- What it does: backs the middle of a speaker cabinet's removable rear panel, just above a port that weakens the panel.
- Ends: each enters a housing 30.4 high, 25 deep and 6 into a side cleat. The housings' floors are 451 apart.
- Datum: middle of the rail's rear face, which is flush with the cleats' rear faces.
- Rear panel: two 4.2 mm screws at x = ±117.5, height 0, reaching 19 deep. They are undone for service.
- Port: 250 wide, its top edge at height -10, so the rail's lower edge can be seen and touched.
- Load: 140 N upward at mid-span, when someone lifts the cabinet through the port.
- The inside of the cabinet is dark.
- 5,000 a year.

A hand lifting at the middle gives a moment of 140 x 451 / 4 = 15,800 Nmm. A pine strip 30 high and 25 deep has a section modulus of 3,750 mm3, so the stress is 4.2 MPa, which is low for pine with its grain along the length.

The strip is sawn to 450, leaving 0.5 mm at each end, and its height leaves 0.2 mm for glue above and below in the housings.

The four long edges are rounded to 2 mm, because fingers in the port meet the lower ones. Black paint hides the part that shows.

Two 3 mm pilots, 21 deep, take the panel's screws. They lie at mid-height, where bending in a lift stresses the wood least.

The part in FreeCAD (millimetres):

```python
"""Cross rail."""

import FreeCAD as App
import Part
from FreeCAD import Vector

WIDTH = 520
WALL = 15
VINYL = 0.5
EASE_R = 2
END_PLAY = 0.5
BOX_W = WIDTH - 2 * VINYL
INNER_W = BOX_W - 2 * WALL
RAIL_PITCH = 235
RAIL_SCREWS = [(-RAIL_PITCH / 2, 0), (RAIL_PITCH / 2, 0)]
RAIL_H = 30
CLEAT, HOUSING = 25, 6
RAIL_LENGTH = INNER_W - 2 * (CLEAT - HOUSING + END_PLAY)
PILOT_D = 3
CLEAT_PILOT = 21

rail = Part.makeBox(
    RAIL_LENGTH, RAIL_H, CLEAT, Vector(-RAIL_LENGTH / 2, -RAIL_H / 2, -CLEAT)
)
long_edges = [e for e in rail.Edges if abs(e.tangentAt(e.FirstParameter).x) > 0.99]
rail = rail.makeFillet(EASE_R, long_edges)  # a hand in the port meets it

pilots = [
    Part.makeCylinder(PILOT_D / 2, CLEAT_PILOT, Vector(x, y, -CLEAT_PILOT))
    for x, y in RAIL_SCREWS
]
rail = rail.cut(pilots)

result = rail
Part.show(result)
```
